Joins a whip antenna to the top of its mast on a small outdoor robot. Sixty are needed a year. Sizes in mm, measured from the coupler's lower end upward.

- Below: an aluminium tube, 9 outside and 5 inside, cut square. It needs at least 15 of hold.
- Above: the antenna's M6 stud, 10 long, on the same axis.
- The antenna's coaxial lead, 1.13 thick, leaves the stud's end and runs down inside the tube. It must pass without a sharp bend.
- Branches catch the whip, which has a spring at its foot. Rain runs down the outside.
- A broken whip is unscrewed and replaced; the mast joint may be permanent.

The lead decides the inside: it has to run straight from stud to tube. So the M6 thread goes right through into the socket below, and the whole piece is one stepped bore, turned from 6061 bar in little time.

The tube is bonded in, since that joint need not come apart. The socket is 9.1 mm, which leaves 0.05 mm all round for adhesive, and 18 mm deep. That gives π × 9 × 18 = 509 mm² of bond.

Above it 17 mm remain for the thread. The 10 mm stud screws fully home and leaves 7 mm free for the lead. The coupler itself has no seal here, and rain could creep down the open thread into the tube. So the stud goes in with medium-strength thread sealant, put all round the turns next to the whip's foot, clear of the lead. It fills the gaps in the thread and still lets a broken whip be unscrewed. With each new whip the thread is brushed clean and the sealant renewed. The outside is a plain 14 mm, so the wall round the tube is 2.45 mm. Both ends are chamfered 1.5 mm, and the total length is 35 mm.

CAD program (build123d, mm):

```python
"""Mast coupler."""

from build123d import *

MAST_D = 9
COUPLER_LENGTH = 35
COUPLER_SOCKET = 18
WHIP_THREAD = 6  # open to the tube, so the stud goes in with thread sealant
BOND = 0.1
HERE = Location()


def outline(points):
    """A closed outline through (x, y) or (x, y, corner radius)."""
    with BuildSketch() as sketch:
        Polygon(*[point[:2] for point in points], align=None)
        for x, y, radius in (point for point in points if len(point) == 3 and point[2]):
            fillet(sketch.vertices().sort_by_distance((x, y, 0))[0], radius)
    return sketch.sketch


def turned(profile, *places, mode=Mode.ADD):
    """Revolves a closed profile of (diameter, z) or (diameter, z, chamfer)."""
    corners, points = [Vector(p[0] / 2, p[1]) for p in profile], []
    for k, (corner, given) in enumerate(zip(corners, profile)):
        neighbours = (corners[k - 1], corners[(k + 1) % len(corners)])
        points += [corner + (n - corner).normalized() * given[2] for n in neighbours] if len(given) == 3 else [corner]
    solid = revolve(Plane.XZ * outline([(p.X, p.Y) for p in points]), Axis.Z, mode=Mode.PRIVATE)
    with Locations(*places or [HERE]):
        add(solid, mode=mode)


with BuildPart() as part:
    turned([(MAST_D + BOND, 0, 0.5), (14, 0, 1.5), (14, COUPLER_LENGTH, 1.5), (WHIP_THREAD, COUPLER_LENGTH), (WHIP_THREAD, COUPLER_SOCKET), (MAST_D + BOND, COUPLER_SOCKET)])

result = part.part
```
